This crossbar carries the back of a wheelbarrow's tray and holds the frame's two sides apart. Take the middle of its top front edge as datum, with the tray floor as the level plane; sizes are in mm.

- The flat tray floor rests on it. Two M8 cup-head bolts with 8 square necks come through, 19 behind and 146 either side.
- The frame sides are 32 diameter steel tubes. Their inner faces come closest, about 370 apart, some 31 behind and 29 below.
- Two flat braces, 30 deep and 3 thick, butt against its front 166 either side, from 3 to 33 below the floor.
- A 20 diameter tube is welded along its front, centred 40 below the floor, over the middle 90.
- Up to half the load, 590 N, may sit on it.
- Everything is welded, then painted. Outdoor use.
- Volume is 50,000 a year.

It needs a flat top for the tray, an upright front for the braces and a face at each end for the tubes. One drawn trough gives all three, and 50,000 a year pays for the die. DC01 draws well, and the stress is low: 590 N at the middle of 370 mm is 55 Nm, or about 30 MPa on the 40 x 55 angle in 2.5 mm sheet.

The length is 370.1, so the ends meet the tubes with no gap for the weld to fill. The closed ends are clipped at their lower rear corners. The fold has an 8 mm outside radius and the ends 14.

A dent 280 long and 4 deep stiffens the web. It stops 140 from the middle, clear of the braces at 166, and lies above the line where the welded tube touches. The 11.5 holes pass the necks, 11.3 across corners, and keep two thicknesses away from the fold. A small slot sits in the middle of the flange.

CAD program (FreeCAD, mm):

```python
"""Rear bearer."""

import math
import FreeCAD as App
import Part
from FreeCAD import Vector

TRAY_HOLE_D = 11.5
REAR_T, REAR_W, REAR_H, REAR_L = 2.5, 40, 55, 370.1
REAR_FOLD_R, REAR_END_R = 8, 14
REAR_END_CLIP = (22, 27)  # taken off the lower rear corner of each end
REAR_HOLE_X, REAR_HOLE_Y = -19, 146
REAR_SLOT_X, REAR_SLOT_L, REAR_SLOT_W = -16, 9, 5
DENT_L, DENT_H, DENT_DEPTH, DENT_Z, DENT_SLOPE, DENT_R = 280, 24, 4, -22, 30, 3.5  # stiffens the web


def dent_edges(shape, x):
    """The edges of the dent that lie at the given x."""
    return [
        e for e in shape.Edges
        if all(abs(v.X - x) < 1e-4 and abs(v.Y) < DENT_L / 2 for v in e.Vertexes)
    ]


def rear_bearer_form(inset, reach):
    """The solid behind the bearer's outer face, or behind a face inset from it."""
    slope = math.radians(DENT_SLOPE)
    rim_r = DENT_H / 2 + inset * math.tan(slope / 2)
    floor_r = rim_r - DENT_DEPTH / math.tan(slope)
    floor_x = -inset - DENT_DEPTH
    end_y = (DENT_L - DENT_H) / 2

    # upper half of the dent with one round end, then the same turned over
    section = Part.Face(Part.makePolygon([
        Vector(-inset, -end_y, DENT_Z),
        Vector(-inset, -end_y, DENT_Z + rim_r),
        Vector(floor_x, -end_y, DENT_Z + floor_r),
        Vector(floor_x, -end_y, DENT_Z),
        Vector(-inset, -end_y, DENT_Z),
    ]))
    side = section.extrude(Vector(0, 2 * end_y, 0))
    end = section.revolve(Vector(0, -end_y, DENT_Z), Vector(1, 0, 0), 180)
    centre = Vector(0, 0, DENT_Z)
    dent = side.multiFuse([
        end,
        side.rotated(centre, Vector(1, 0, 0), 180),
        end.rotated(centre, Vector(1, 0, 0), 180),
    ]).removeSplitter()

    width = REAR_L - 2 * inset
    form = Part.makeBox(reach, width, reach, Vector(-inset - reach, -width / 2, -inset - reach))
    corners = [
        e for e in form.Edges
        if e.CenterOfMass.x > -inset - 1e-4 and abs(e.CenterOfMass.y) > 1
    ]
    form = form.makeFillet(REAR_END_R - inset, corners)
    fold = [
        e for e in form.Edges
        if e.CenterOfMass.z > -inset - 1e-4 and e.CenterOfMass.x > -inset - reach + 1
    ]
    form = form.makeFillet(REAR_FOLD_R - inset, fold)
    form = form.cut(dent)
    form = form.makeFillet(DENT_R + REAR_T - inset, dent_edges(form, -inset))
    return form.makeFillet(DENT_R + inset, dent_edges(form, floor_x))


REAR_TRIM = [(0, 0), (-REAR_W, 0), (-REAR_W, REAR_END_CLIP[1] - REAR_H), (REAR_END_CLIP[0] - REAR_W, -REAR_H), (0, -REAR_H)]

trim = Part.Face(
    Part.makePolygon([Vector(x, -REAR_L, z) for x, z in REAR_TRIM + REAR_TRIM[:1]])
).extrude(Vector(0, 2 * REAR_L, 0))
holes = [
    Part.makeCylinder(TRAY_HOLE_D / 2, REAR_T, Vector(REAR_HOLE_X, y, -REAR_T))
    for y in (-REAR_HOLE_Y, REAR_HOLE_Y)
]

slot_r = REAR_SLOT_W / 2
slot_x1 = REAR_SLOT_X - REAR_SLOT_L / 2
slot_x2 = REAR_SLOT_X + REAR_SLOT_L / 2
a = Vector(slot_x1 + slot_r, -slot_r, 0)
b = Vector(slot_x2 - slot_r, -slot_r, 0)
c = Vector(slot_x2 - slot_r, slot_r, 0)
d = Vector(slot_x1 + slot_r, slot_r, 0)
slot = Part.Face(Part.Wire([
    Part.LineSegment(a, b).toShape(),
    Part.Arc(b, Vector(slot_x2, 0, 0), c).toShape(),
    Part.LineSegment(c, d).toShape(),
    Part.Arc(d, Vector(slot_x1, 0, 0), a).toShape(),
])).extrude(Vector(0, 0, -REAR_T))

bearer = (
    rear_bearer_form(0, 2 * REAR_H)
    .cut(rear_bearer_form(REAR_T, 2 * REAR_H))
    .common(trim)
    .cut(holes + [slot])
)

result = bearer
Part.show(result)
```
